A 0.3 kg battery, 136 x 56 x 20 mm with its long edges rounded to 8 mm, must stay put in a robot that is often carried on its side, so it pushes with 3 N in any direction. The holder stands on four M3 posts at the corners of a 116 x 36 mm rectangle centred under the battery, which are pressed into 4.2 mm holes and keep its upper face 6 mm above the robot's floor. Between holder and battery lies a 2 mm foam pad, and two straps, 16 mm wide and 1.5 mm thick, go round both at 40 mm either side of the middle; 1,000 a year.

The straps hold the battery down, so the tray only has to stop it from sliding. Four lips do that, one in the middle of each side. They are folded from 1.5 mm 5052 aluminium, which bends without cracking and adds little mass.

Between opposite lips there is 0.5 mm of play. They reach 12.5 mm above the tray's face, or 10.5 mm up the battery once the pad is in. The rounded edge takes the first 8 mm, so the long sides still bear on 2.5 mm of flat. A lip lower than the rounding would let the battery ride up.

Each lip is 40 mm wide, which leaves 12 mm to either strap. Under the tray there are 4.5 mm to the floor, enough for the 1.5 mm straps to be threaded through.

The blank is cut by laser and the finished tray is tumbled, so that no edge cuts the straps or the battery's sleeve.

The model, in FreeCAD:

```python
"""Tray."""

import math

import FreeCAD as App
import Part
from FreeCAD import Vector

SHEET = 1.5
BEND_R = 1.5
CLINCH_HOLE = 4.2
PACK = (136, 56, 20)
PACK_PLAY = 0.5
TRAY_LIP_W = 40
TRAY_LIP_H = 14
TRAY_POST_PITCH = (116, 36)


def flange_section(start, out, height):
    """The section of a flange that is bent up from the edge of a flat, at the edge's start."""
    outer = BEND_R + SHEET
    c = math.sqrt(0.5)

    def point(x, z):
        return start + out * x + Vector(0, 0, z)

    outer_bend = Part.Arc(point(0, 0), point(outer * c, outer - outer * c), point(outer, outer))
    lip = Part.makePolygon([point(outer, outer), point(outer, height), point(BEND_R, height), point(BEND_R, outer)])
    inner_bend = Part.Arc(point(BEND_R, outer), point(BEND_R * c, outer - BEND_R * c), point(0, SHEET))
    root = Part.LineSegment(point(0, SHEET), point(0, 0))
    return Part.Face(Part.Wire([outer_bend.toShape()] + lip.Edges + [inner_bend.toShape(), root.toShape()]))


TRAY_POSTS = [(i * TRAY_POST_PITCH[0] / 2, k * TRAY_POST_PITCH[1] / 2) for i in (-1, 1) for k in (-1, 1)]
TRAY_FLAT = [size + PACK_PLAY - 2 * BEND_R for size in PACK[:2]]


def tray_roots():
    """Where each of the tray's four lips leaves the flat, anticlockwise: start, end and the way out."""
    roots = []
    for out, size in zip((Vector(1, 0, 0), Vector(0, 1, 0), Vector(-1, 0, 0), Vector(0, -1, 0)), 2 * TRAY_FLAT):
        middle, half = out * (size / 2), Vector(-out.y, out.x, 0) * (TRAY_LIP_W / 2)
        roots.append((middle - half, middle + half, out))
    return roots


flat = Part.makeBox(TRAY_FLAT[0], TRAY_FLAT[1], SHEET, Vector(-TRAY_FLAT[0] / 2, -TRAY_FLAT[1] / 2, 0))
holes = [Part.makeCylinder(CLINCH_HOLE / 2, SHEET + 2, Vector(x, y, -1)) for x, y in TRAY_POSTS]
flat = flat.cut(holes)
lips = [flange_section(start, out, TRAY_LIP_H).extrude(end - start) for start, end, out in tray_roots()]
tray = flat.multiFuse(lips).removeSplitter()

result = tray
Part.show(result)
```
